Dust must not follow two 5.5 mm leads into a motor; both are already connected inside, and one has its outer plug on. They pass side by side, 7.6 mm apart and 4.2 mm above a flat floor, through an opening in the front wall of a hood: 16 mm wide, 8.2 high, R3.6 at the top corners, in a wall 2 mm thick. Behind the wall is a pocket 20 wide, 11 high and 2.4 long, and in front the leads run free along the motor's body, whose top is 0.5 mm above that floor. The floor has a rib under each lead, 2.4 mm wide at its base, 1.2 at its top and 1.4 high. The hood is screwed down from above, at up to 100 °C near the motor. One goes into each of 50,000 motors a year.

The seal has to close round a lead that already has its plugs, so it opens underneath: a slit runs from the floor up to each 5.5 mm hole. The slits taper from 2.4 mm, and the floor's ribs fill them once the grommet is seated.

Sealing pressure comes from height. The neck is 8.8 mm high for an opening of 8.2, and the lip 11.6 for a pocket of 11, so drawing the hood down squeezes both by 0.6 mm and presses the rubber on the jackets. NBR, moulded in one shot, takes that and the oil found on machines.

The neck is 2.2 mm long for the 2 mm wall. The lip behind it, 19.4 mm wide and 2 thick, cannot be drawn out through the 16 mm opening. Sleeves of 7.2 mm reach 3.8 mm forward along the leads and soften their bend at the wall; they clear the motor's top by 0.1 mm.

CAD program (CadQuery, mm):

```python
"""Grommet. It stands taller than the hood's window and roof, so that the hood's screws squeeze it round both jackets.

Y is up from the floor, and Z runs forward along the leads from the front face of the hood's wall.
"""

import math

import cadquery as cq

HOOD_H = 13
HOOD_WALL = 2
HOOD_DRAFT = 1
CABLE_D, CABLE_Y, CABLE_Z = 5.5, 3.8, 4.2
SLEEVE_D, SLEEVE_L = 7.2, 3.8
WINDOW_W, WINDOW_H, SQUEEZE = 16, 8.2, 0.6  # 11% of the rubber's section, 18% at the jackets
LIP_W, LIP_H, LIP_T = 19.4, HOOD_H - HOOD_WALL + SQUEEZE, 2
GROMMET_NECK = HOOD_WALL + 0.2
SLIT_W, SLIT_MOUTH, SLIT_H = 1.2, 2.4, 1.4  # the grommet opens underneath to go over the finished leads


def slits(height, length):
    """The grommet's two slits, which narrow toward the leads."""
    top = SLIT_MOUTH - (SLIT_MOUTH - SLIT_W) * height / SLIT_H
    slit = (
        cq.Workplane("XY")
        .polyline([(-SLIT_MOUTH / 2, 0), (SLIT_MOUTH / 2, 0), (top / 2, height), (-top / 2, height)])
        .close()
        .extrude(length, both=True)
    )
    return slit.translate((-CABLE_Y, 0, 0)).union(slit.translate((CABLE_Y, 0, 0)))


leads = [(-CABLE_Y, CABLE_Z), (CABLE_Y, CABLE_Z)]
neck_h = WINDOW_H + SQUEEZE
neck_top = WINDOW_W - 2 * neck_h * math.tan(math.radians(HOOD_DRAFT))

neck = (
    cq.Workplane("XY")
    .polyline([(-WINDOW_W / 2, 0), (WINDOW_W / 2, 0), (neck_top / 2, neck_h), (-neck_top / 2, neck_h)])
    .close()
    .extrude(-GROMMET_NECK)
    .edges("|Z and >Y")
    .fillet(SLEEVE_D / 2)
)
lip = (
    cq.Workplane("XY", origin=(0, 0, -GROMMET_NECK))
    .rect(LIP_W, LIP_H, centered=(True, False))
    .extrude(-LIP_T)
    .edges("|Z and >Y")
    .fillet(LIP_T)
)
sleeves = cq.Workplane("XY").pushPoints(leads).circle(SLEEVE_D / 2).extrude(SLEEVE_L)

grommet = (
    neck.union(lip)
    .union(sleeves)
    .faces(">Z")
    .workplane(origin=(0, 0, 0))
    .pushPoints(leads)
    .hole(CABLE_D)
    .cut(slits(CABLE_Z / 2, 2 * SLEEVE_L))
)

result = grommet
```
